Design the inner half of a crawler's split wheel, 240 a year. All distances run from the tyre's middle plane.

- Axle: 17 mm seat, ending 28.5 mm inboard. A 5 mm wide key, 16 mm long, stands up to 10.5 mm from the axis. An M8 screw with a 23 mm washer clamps the wheel with 15 kN against a 30 mm ring, whose face is 48.5 mm inboard.
- Tyre: 102 mm bead seat, beads 60 mm wide over all, to be squeezed to 58. Its flanks need support out to 138 mm diameter.
- Outer wheel half: brings the outboard flange, 29 mm out. It centres on a 96.94 mm spigot 21 to 25 mm outboard, and its 56 mm foot stands 28 mm inboard, with four M5 clearance holes on a 39 mm circle.

One wheel may take 20 N m and the crawler's whole weight, 315 N. It runs in sewage.

The tyre can't be stretched over a flange, so this half has one flange only, 138 mm across with its face 29 mm inboard, and a plain 102 mm barrel. I turn it from a slug of 6061 and anodise it. The barrel is bored to 97 mm, which takes the other half's spigot and leaves a 2.5 mm wall.

The floor lies 28 mm inboard, 0.5 beyond the axle's end, so the washer clamps the hub and not the axle. That leaves 20 mm of length on the seat. The broached keyway runs right through. At 20 N m the key presses with 20 / 0.0085 = 2,350 N on 2 x 11 mm, or 107 MPa.

Four M5 threads, 9 mm deep, hold the outer half. Outside them I cut three stepped ring pockets into the floor. They follow the conical back and leave 2.3 to 2.7 mm at their outer corners, which saves weight where little load passes.

The part in build123d (millimetres):

```python
"""Wheel hub."""

import math
from typing import NamedTuple
from build123d import *

UP = (0, 0, 1)
LEFT = (1, 0, 0)
BACK = (0, 1, 0)
PITCH = {2: 0.4, 2.5: 0.45, 3: 0.5, 4: 0.7, 5: 0.8, 6: 1, 8: 1.25, 10: 1.5}
DRILL_POINT = 140
LEAD_IN = 0.4
SEAL_LEAD = 30  # the cone that leads an O-ring into its bore


class Bore(NamedTuple):
    """A round hole. Its mouth, or the seat of its screw's head, lies on z = 0; it runs down -z."""

    kind: str  # drilled, tapped, reamed, bored (a seat with a flat floor) or milled (a plain recess)
    d: float
    depth: float
    through: bool = False
    pitch: float = 0
    head: float = 0  # countersink or counterbore
    sunk: bool = False
    above: float = 0  # how far the head's recess runs on above the seat
    funnel: float = 0  # the mouth of an O-ring's lead-in

    @property
    def core(self):
        return round({"tapped": self.d - self.pitch, "reamed": self.d - (0.2 if self.d < 13 else 0.5)}.get(self.kind, self.d), 1 if self.d > 3 else 2)

    @property
    def core_depth(self):
        return self.depth + (0 if self.through else {"tapped": 2 * self.pitch, "reamed": 0.8}.get(self.kind, 0))


def tapped(d, depth, pitch=None, through=False):
    return Bore("tapped", d, depth, through, pitch or PITCH[d])


def bore_shape(b):
    r, core = b.d / 2, b.core / 2
    if b.head:
        mouth = [(0, b.above), (b.head / 2, b.above)] * bool(b.above) or [(0, 0)]
        mouth += [(b.head / 2, 0), (r, r - b.head / 2 if b.sunk else 0)]
    elif b.funnel:
        mouth = [(0, 0), (b.funnel / 2, 0), (r, (r - b.funnel / 2) / math.tan(math.radians(SEAL_LEAD)))]
    elif b.kind in ("reamed", "bored"):
        mouth = [(0, 0), (r + LEAD_IN, 0), (r, -LEAD_IN)]
    else:
        mouth = [(0, b.above), (r, b.above)]
    if b.through or b.kind in ("bored", "milled"):
        foot = [(r, -b.depth), (0, -b.depth)]
    else:
        foot = [(r, -b.depth), (core, -b.depth)] * (core < r) + [(core, -b.core_depth), (0, -b.core_depth - core / math.tan(math.radians(DRILL_POINT / 2)))]
    return Solid.revolve(Face(Wire.make_polygon([(x, 0, z) for x, z in mouth + foot])), 360, Axis.Z)


def at(point, way=UP, x_dir=None):
    """The place whose z axis points along way."""
    return Location(Plane(point, x_dir or (LEFT if abs(way[0]) < 0.9 else BACK), way))


def cut_holes(table):
    """Cuts a table of (bore, the way its mouth faces, places) out of the piece that is being built."""
    for bore, way, places in table:
        add([at(p, way) * bore_shape(bore) for p in places], mode=Mode.SUBTRACT)


def outline(points):
    """A polygon; a third number rounds that corner."""
    corners, turns = [Vector(p[:2]) for p in points], []
    for k, p in enumerate(points):
        back, on = [(corners[(k + s) % len(points)] - corners[k]).normalized() for s in (-1, 1)]
        reach = p[2] / math.tan(math.radians(back.get_angle(on)) / 2) if len(p) > 2 else 0
        turns.append((corners[k] + back * reach, corners[k] + on * reach, -back))
    with BuildSketch() as flat:
        with BuildLine():
            for (start, end, heading), following in zip(turns, turns[1:] + turns[:1]):
                if start != end:
                    TangentArc(start, end, tangent=heading)
                Line(end, following[0])
        make_face()
    face = flat.sketch.face()
    return Sketch([face if face.normal_at().Z > 0 else -face])


def section(points):
    """A turned piece's half section, from (radius, z) corners."""
    return Plane.XZ * outline(points)


def polar(radius, count, start=0):
    return [(radius * math.cos(a := math.radians(start + 360 * k / count)), radius * math.sin(a)) for k in range(count)]


def cut_keyway(width, reach, z0, z1):
    """A broached keyway on the +x side of a bore."""
    with Locations((0, 0, z0)):
        Box(reach, width, z1 - z0, align=(Align.MIN, Align.CENTER, Align.MIN), mode=Mode.SUBTRACT)


BEAD_D = 102
TRACK = 375
BODY_X = 80
GEAR_SEAT_D = 17
AXLE_KEY = 5
KEYWAY_REACH = GEAR_SEAT_D / 2 + 2.4
HUB_SEAT_Z = 59
WHEEL_Z = TRACK / 2 - BODY_X
RIM_R = 69
RIM_HALF = 32.5
RIM_INNER = 29
BARREL_BORE = 48.5
BARREL_END = 25
HUB_FACE = HUB_SEAT_Z - WHEEL_Z
HUB_FLOOR = -28
RIM_SCREWS = polar(19.5, 4, 45)
HUB_SECTION = [(8.8, HUB_FACE), (31, HUB_FACE), (62, -RIM_HALF, 12), (RIM_R, -RIM_HALF, 2), (RIM_R, -RIM_INNER), (BEAD_D / 2, -RIM_INNER), (BEAD_D / 2, BARREL_END - 2), (50, BARREL_END),
               (BARREL_BORE + 0.5, BARREL_END), (BARREL_BORE, BARREL_END - 0.5), (BARREL_BORE, HUB_FLOOR), (GEAR_SEAT_D / 2, HUB_FLOOR), (GEAR_SEAT_D / 2, HUB_FACE + 0.3)]
HUB_HOLES = [(tapped(5, 9), UP, [(x, y, HUB_FLOOR) for x, y in RIM_SCREWS])]
HUB_RELIEF_R, HUB_RELIEFS = 24.5, [(47.5, -37), (43, -39.5), (38.5, -42)]  # ring pockets in the floor: outer radius and level

with BuildPart() as hub:
    revolve(section(HUB_SECTION), Axis.Z)
    for radius, floor in HUB_RELIEFS:
        with BuildSketch(Plane.XY.offset(floor)):
            Circle(radius)
            Circle(HUB_RELIEF_R, mode=Mode.SUBTRACT)
        extrude(amount=HUB_FLOOR - floor, mode=Mode.SUBTRACT)
    cut_keyway(AXLE_KEY, KEYWAY_REACH, HUB_FACE, HUB_FLOOR)
    cut_holes(HUB_HOLES)

result = hub.part
```
